Two of these a year form the sides of a small belt conveyor, 100 mm wide overall, in a classroom. Measured from the rail's drive end, spacers 55 mm wide and 45 mm high join the pair with M5 screws at 62, 380 and 698 mm, and a bearing cheek is screwed to the end face by two M6 screws, 33 mm apart and 15 mm in from the outer face. The belt's two runs are 52 mm apart, and a 3 mm slider bed lies on the rails between them. Frame brackets at 38 and 486 mm, pushers, guides and sensors fix anywhere along the outer face with hammer nuts for a 10 mm slot. At the far end a sliding idler block uses two such nuts, 9.8 mm long, the outer one travelling to 785 mm; the 52 mm idler's axis comes as near as 823 mm. A hand may press 150 N on a pusher plate at 650 mm, 283 mm out from the face.

A slotted stock profile answers most of this at once, because anything on the outer face can be moved without drilling. The 22.5 × 45 mm section fits: two of them and the 55 mm spacers make 100 mm, and 45 mm plus the 3 mm bed stays inside the 52 mm between the belt runs.

The bar is sawn to 790 mm. The outermost idler nut then still has slot over its full length at 785 mm, and the idler, at its nearest, stays 7 mm away.

The spacer holes are 5.5 mm, drilled through the slot's floor. An M5 head of 8.5 mm passes the 10 mm slot and seats 14 mm deep. It is 5 mm high, so its top lies 9 mm below the face, and a hammer nut reaches 10.5 mm down: the middle of a nut must stay at least 10 mm from each spacer screw along the slot. So the rail as drawn misses the brief: pushers, guides and sensors can't be fixed quite anywhere. Each spacer hole must get a counterbore of 9.5 mm, 5 mm deep into the 8.5 mm floor. The head then lies flush with the floor, with 3.5 mm of metal under it, and an M5 × 16 screw goes 12.5 mm into the spacer's 14 mm thread. The profile's two screw ports are tapped M6 at the drive end only, 18 mm deep.

The hand load bends the rail by 150 N × 164 mm beyond the bracket, about 4 MPa. It also twists it by 150 N × 283 mm = 42 N m, which the spacers share with the other rail; that is to be tested.

The part in CadQuery (millimetres):

```python
"""Conveyor rail."""

import cadquery as cq

CLEAR = {3: 3.4, 4: 4.5, 5: 5.5, 6: 6.6, 8: 9, 10: 11}  # ISO 273 medium
PITCH = {3: 0.5, 4: 0.7, 5: 0.8, 6: 1, 8: 1.25, 10: 1.5}
SLOT, LIP = 10, 4.5
SLOT_ROOM, SLOT_SIDE, SLOT_FLOOR, SLOT_DEEP = 20, 9, 12, 14
RAIL_W, RAIL_H, RAIL_R = 22.5, 45, 1.5
RAIL_FROM, RAIL_TO = -262, 528  # places along the conveyor, like SPACERS; the drive end, at -262, is the solid's z = 0
RAIL_CORE_IN, RAIL_CORE_UP, RAIL_TAP = 15, 16.5, 18  # M6 in the rail's end
SPACERS = (-200, 118, 436)


def slot_points(face):
    """The T-slot in a face that lies at y = face."""
    half = [(SLOT / 2, 0), (SLOT / 2, LIP), (SLOT_ROOM / 2, LIP), (SLOT_ROOM / 2, SLOT_SIDE), (SLOT_FLOOR / 2, SLOT_DEEP)]
    return [(u, face - deep) for u, deep in half] + [(-u, face - deep) for u, deep in half[::-1]]


length = RAIL_TO - RAIL_FROM
cores = [(-RAIL_CORE_UP, -RAIL_CORE_IN), (RAIL_CORE_UP, -RAIL_CORE_IN)]

# The slotted face lies at y = 0, the rest behind it.
rail = (
    cq.Workplane("XY", origin=(0, -RAIL_W / 2, 0))
    .rect(RAIL_H, RAIL_W)
    .extrude(length)
    .edges("|Z")
    .fillet(RAIL_R)
)
slot = cq.Workplane("XY").polyline(slot_points(0)).close().extrude(length)
core_holes = cq.Workplane("XY").pushPoints(cores).circle((6 - PITCH[6]) / 2).extrude(length)
taps = cq.Workplane("XY").pushPoints(cores).circle(6 / 2).extrude(RAIL_TAP)
spacer_holes = (
    cq.Workplane("XZ")
    .pushPoints([(0, x - RAIL_FROM) for x in SPACERS])
    .circle(CLEAR[5] / 2)
    .extrude(RAIL_W)
)

result = rail.cut(slot).cut(core_holes).cut(taps).cut(spacer_holes)
```
